- Limits how far a pair of driven drums rocks about its arm: 8° each way. Datum: the middle of the arm's pivot tube, on the rocking axis.
- The part is fixed to that tube, 100 mm outside and 140 mm long, which does not rock.
- A 20 mm thick steel fork rocks with the drums. It lies from 77 to 97 mm ahead of the datum. Its slot runs from 61 to 105 mm out from the axis.
- At each end of the travel one slot flank stands parallel to the part's middle plane, 12.5 mm from it, and must meet it flat.
- The fork's round body reaches 60 mm from the axis.
- Stop moment: 2.3 kN m, as a blow. Mud and stones.
- Needed: 2 a year.

A flat plate standing along the tube gives two parallel stop faces with no machining. I plasma cut it from 25 mm S355, which puts each face 12.5 mm from the middle plane, where the fork flank lies flat on it.

The nose spans 66 to 101 mm from the axis. It clears the floor of the fork's slot by 5 mm and reaches 2 mm past the fork's far face, so the full 20 mm thickness bears. Behind it the foot sits on the tube for 106 mm, which gives long welds on both sides.

The stop force is 2.3 kN m / 0.084 m = 27 kN. It acts about 21 mm ahead of the foot, so the nose sees 0.57 kN m. On a section 35 mm high and 25 mm thick, modulus 3,650 mm³, that is 156 MPa. S355 leaves a margin for the blow. The welds take the same force 34 mm above the tube and 74 mm ahead of their middle. That puts about 0.7 kN on each millimetre at their front end, or 100 MPa on a 7 mm throat, so both long fillets need that throat. Rounded corners keep the outline free of sharp notches.

The model, in OpenSCAD:

```openscad
// Rock lug. x runs to the rear along the rocking axis, from a point 560 ahead of the
// pivot tube's middle; y is the distance out from that axis. The lug stands along the
// tube, with its nose in the fork.

$fn = 96;

ARM = 560;
COLLAR_U = 462;
BOSS_D = 100;
BOSS_L = 140;
ROCK_FORK_U = COLLAR_U + 1;
ROCK_LUG_T = 25;
ROCK_REACH = 105;
RING_D = 120;

nose = ROCK_FORK_U - 2;
heel = ARM - BOSS_L / 2 + 4;
over = RING_D / 2 + 6;
top = ROCK_REACH - 4;

function xy(p) = [p[0], p[1]];
function unit(v) = v / norm(v);

// The arc of radius r that rounds corner p, between its neighbours a and b.
function corner_arc(a, p, b, r) =
    let (
        u = unit(a - p),
        v = unit(b - p),
        half = acos(u * v) / 2,
        centre = p + unit(u + v) * r / sin(half),
        start = p + u * r / tan(half) - centre,
        from = atan2(start[1], start[0]),
        sweep = sign(cross(p - a, b - p)) * (180 - 2 * half),
        steps = ceil($fn * abs(sweep) / 360)
    )
    [for (i = [0 : steps]) centre + r * [cos(from + sweep * i / steps), sin(from + sweep * i / steps)]];

// A flat outline from its corners; a third number rounds that corner.
module outline(points) {
    n = len(points);
    polygon([
        for (i = [0 : n - 1])
            let (p = points[i])
            each len(p) > 2
                ? corner_arc(xy(points[(i + n - 1) % n]), xy(p), xy(points[(i + 1) % n]), p[2])
                : [p]
    ]);
}

linear_extrude(height = ROCK_LUG_T, center = true)
    outline([
        [nose, over, 4],
        [heel, over, 4],
        [heel, BOSS_D / 2],
        [ARM + 40, BOSS_D / 2],
        [ARM + 40, over, 8],
        [heel + 20, top, 20],
        [nose, top, 4]
    ]);
```
